This hub joins the output of a strain wave gear to a robot's tool flange, through the bearing that carries them both. The datum is the bearing's face on the tool side. The bearing's inner ring, bore 40 mm, runs from 0 to 10 mm inward. At 13 mm lies the gear's output boss, with a 10 mm centring bore, six M4 threads on a 17 mm circle and two slots for 3 mm dowels, opposite each other, 10.25 mm off the axis and midway between threads. On the tool side, the flange has a recess of 30 mm diameter, 4.5 mm deep, and bears on the ring. The recess's floor has holes for the same six screws and two dowels. The ring's inward face ends at 48 mm diameter, and the bore round the boss is 61 mm. The joint passes 34 N m at peak and a tool moment of 26 N m, in grease. 500 are needed a year.

The hub has to centre three neighbours and clamp the bearing against the flange. Turned from C45, its diameters come out on one axis; the holes are milled after that.

A collar of 47 mm, 3 mm thick, rests on the ring's inner face. The seat is 39.99 mm and stops 0.2 mm short of the ring's other face. The 29.96 mm spigot is 4.2 mm long; it enters the flange's recess by 4 mm and leaves 0.5 mm there. So the flange presses on the ring, and not on the hub. A 2 mm nose centres the gear's boss.

Six 4.5 mm holes let long M4 screws clamp everything at once. Torque goes through two hardened dowels, pressed into reamed holes: 34 / (2 × 0.01025) = 1.66 kN each, or 235 MPa in shear. The screws then need not resist slipping on greasy faces.

CAD program (OpenSCAD, mm):

```openscad
// J6 hub. The datum, the bearing's face on the tool side, lies at z = -73, and +z points inward.

$fn = 96;
eps = 0.01;

LEAD = 0.4;
SLIP = 0.04;
SNUG = 0.008;
NIP = 0.2;
M4_CLEARANCE = 4.5;
DOWEL_GRIP = 0.02;
BEARING_PROUD = 1;
WRIST_BEARING = [40, 65, 10];
NOSE = -72;
SPLINE_Z = -38.6;
CUP_LENGTH = 21.4;
HUB_CIRCLE = 17;
J6_DOWEL = 3;
J6_DOWEL_CIRCLE = 20.5;

CUP_END = SPLINE_Z - CUP_LENGTH;
J6_BEARING = NOSE - BEARING_PROUD;
HUB_START = J6_BEARING - 4;
HUB_END = CUP_END + 2;

module bolt_circle(d, count, first) {
    for (k = [0 : count - 1])
        rotate([0, 0, first + 360 * k / count])
            translate([d / 2, 0, 0])
                children();
}

module hole(d) {
    translate([0, 0, HUB_START - eps])
        cylinder(d = d, h = CUP_END - HUB_START + 0.5 + eps);
}

// The half section (radius, z), with a chamfer on each square edge.
module half_section() {
    nose = (30 - SLIP) / 2;
    seat = (WRIST_BEARING[0] - SNUG) / 2;
    flange = 47 / 2;
    spigot = (10 - SLIP) / 2;
    shoulder = J6_BEARING + NIP;
    seat_end = J6_BEARING + WRIST_BEARING[2];

    polygon([
        [0, HUB_START],
        [nose - LEAD, HUB_START],
        [nose, HUB_START + LEAD],
        [nose, shoulder],
        [seat - LEAD, shoulder],
        [seat, shoulder + LEAD],
        [seat, seat_end],
        [flange - LEAD, seat_end],
        [flange, seat_end + LEAD],
        [flange, CUP_END - LEAD],
        [flange - LEAD, CUP_END],
        [spigot, CUP_END],
        [spigot, HUB_END - LEAD],
        [spigot - LEAD, HUB_END],
        [0, HUB_END]
    ]);
}

difference() {
    rotate_extrude() half_section();
    bolt_circle(HUB_CIRCLE, 6, 30) hole(M4_CLEARANCE);
    bolt_circle(J6_DOWEL_CIRCLE, 2, 0) hole(J6_DOWEL - DOWEL_GRIP);
}
```
